A hollow-shaft motor has to turn a gear above it and an encoder below it. This part joins all three. Datum: the rotor's top face, Z upward; millimetres.

- Rotor: bore 12.6, running right through to Z −23; four M3 threads, 4 deep, on a 25 circle.
- Gear: 8 bore, from Z 3 to 16, with its teeth at Z 10 to 16 and a 2 cross pin at Z 7.5. The pitch radius is 15.
- Encoder: its sleeve grips an 8 shaft between Z −31.9 and −25.1.
- A fixed plate surrounds the rotor's top from Z 2 upward, with a 35 hole.
- Torque 0.4 N m at the peak, 400 rpm, both directions.
- The motor may reach 77 °C.
- Three a year.

Gear and encoder must run true to one axis, so I turn everything from a single bar. Aluminium 6061-T6 machines easily, and 77 °C doesn't trouble it.

A flange 32 mm across and 3 mm thick takes the four screws and turns inside the 35 mm hole with 1.5 mm to spare. Just under it a pilot of 12.55 mm, 3 mm long, centres the hub in the rotor's bore. Below that the stem drops to 12 mm, so that only the pilot fits closely. The last 9.5 mm is an 8 mm stub for the encoder.

The spindle above is 8 mm too. The tooth force is 0.4 / 0.015 = 27 N, or 28 N with its radial part. Acting 10 mm above the flange it bends the root with 32 × 280 / (π × 8³), about 6 MPa. A 2 mm cross hole takes the gear's pin, which carries the torque without relying on a tight fit.

CAD program (CadQuery, mm):

```python
"""Motor hub."""

import cadquery as cq

CLEAR = {2: 2.4, 2.5: 2.9, 3: 3.4}  # clearance holes
PIN_D = 2
MOTOR_Z = 41
GEAR_Z, GEAR_W = 75, 6
PINION_PIN_Z = 72.5
MOTOR_H = 24
ROTOR_BOLT_R = 12.5
ROTOR_Z = MOTOR_Z + MOTOR_H
HUB_D, HUB_T, HUB_PILOT_D, HUB_PILOT_L, HUB_STEM_D, SPINDLE_D = 32, 3, 12.55, 3, 12, 8
HUB_STEM_L, HUB_STUB_L = 23, 32.5
CHAMFER = 0.4


def turned(outline):
    """A body of revolution about Z from (radius, z) corners."""
    return cq.Workplane("XZ").polyline(outline).close().revolve(360, (0, 0), (0, 1))


# flange on the rotor, spindle for the pinion above, stub for the encoder below
top, s, c = GEAR_Z + GEAR_W - ROTOR_Z, SPINDLE_D / 2, CHAMFER
hub = turned([(0, -HUB_STUB_L), (s - c, -HUB_STUB_L), (s, c - HUB_STUB_L), (s, -HUB_STEM_L), (HUB_STEM_D / 2 - c, -HUB_STEM_L), (HUB_STEM_D / 2, c - HUB_STEM_L),
              (HUB_STEM_D / 2, -HUB_PILOT_L - c), (HUB_PILOT_D / 2, -HUB_PILOT_L), (HUB_PILOT_D / 2, 0), (HUB_D / 2, 0), (HUB_D / 2, HUB_T),
              (s, HUB_T), (s, top - c), (s - c, top), (0, top)])

bolt_holes = cq.Workplane("XY").polarArray(ROTOR_BOLT_R, 45, 360, 4).circle(CLEAR[3] / 2).extrude(HUB_T)
pin_hole = cq.Workplane("YZ", origin=(0, 0, PINION_PIN_Z - ROTOR_Z)).circle(PIN_D / 2).extrude(s, both=True)

result = hub.cut(bolt_holes).cut(pin_hole)
```
